At 130 °C inside and 25 °C in the room, the left wall of an incubator's chamber must lose less than the 118 W of its foil heater. From the chamber's axis and the cabinet's front face, the foil's outer face is at x -259.5, with a lead pad 14 mm square and 3 mm high at y 430, z 0; insulation over the roof and under the floor begins at z ±307.5, that of the back ends at x -259.5, y 552.5, and the chamber's front flange ends at y 11.5, with two M4 screws at x -284, z ±45 that reach through it to y 14. The cabinet's side stands at x -322.5, fans draw cooling air down inside it, and steel bands go round all the insulation; 800 pieces a year.

I choose ceramic fibre board, which stands the heat and is stiff enough to be strapped. It needs only a flat outline. Bare, though, it would shed fibres that harm the lungs into the cooling air, and the fans would blow them into the room. So the board has aluminium foil on its outer face, and glass cloth tape with silicone adhesive, 0.2 mm thick, over its cut edges and round the wall of the hole. Both are put on before it is fitted.

Thickness is a trade between heat and air. At 25 mm, with about 0.06 W/mK, the slab loses 0.33 x 0.06/0.025 x 105 = 83 W, within the heater's 118 W. It also leaves 38 mm for the cooling air. A 50 mm slab would halve the loss, but leave only 13 mm for air and double the weight.

The tape is glass cloth because aluminium would lead heat past the board. Along 2.3 m of edges, tape with 0.05 mm of aluminium could carry up to 2.3 x 0.00005 x 200/0.025 x 105 = 97 W. With the slab's 83 W that makes 180 W, more than the heater has. Glass cloth, with about 0.3 W/mK, adds less than 1 W.

The slab is 615 mm high, so it fills the space between the roof and floor insulation without a gap, and the board gives by the 0.4 mm that the tape adds. It runs from y 15, which with the tape leaves 3.3 mm to the flange and 0.8 mm to its screws, to y 552.5. There it is flush with the back insulation and covers that slab's edge.

One 22 mm hole at y 430 lets the wires out. With its wall taped it is 21.6 mm wide, and clears the corners of the lead pad, 19.8 mm across, by 0.9 mm. A 20 mm hole would be too narrow once taped, at 19.6 mm.

The model, in OpenSCAD:

```openscad
// Left insulation. Here x points up from the chamber's axis, y points back from
// 258 mm behind the cabinet's front face, and z points outward from the chamber
// wall's outer face, which is at x -258.5 in the brief.
// The foil on the outer face and the tape on the edges and in the hole aren't drawn.

$fn = 96;

T = 1.5;
ROOM_H = 610;
ROOM_D = 525;
ROOF = ROOM_H / 2;
FOIL_T = 1;
FOIL_Y = 258;
FOIL_LEAD = 172;
WOOL = 25;
WOOL_Y = 15;
WOOL_BACK = ROOM_D + T + FOIL_T + WOOL;

WOOL_SPAN = [WOOL_Y - FOIL_Y, WOOL_BACK - FOIL_Y];
WOOL_SIDE = ROOF + T + FOIL_T;
WOOL_DEEP = [0, 2 * WOOL];

module block(xs, ys, zs) {
    translate([xs[0], ys[0], zs[0]])
        cube([xs[1] - xs[0], ys[1] - ys[0], zs[1] - zs[0]]);
}

module rod(d, z0, z1, spot = [0, 0]) {
    translate([spot[0], spot[1], z0])
        cylinder(d = d, h = z1 - z0);
}

module insulation(half, span = WOOL_SPAN) {
    difference() {
        block([-half, half], span, [FOIL_T, FOIL_T + WOOL]);
        rod(22, WOOL_DEEP[0], WOOL_DEEP[1], [0, FOIL_LEAD]);  // clears the lead pad when taped
    }
}

insulation(WOOL_SIDE);
```
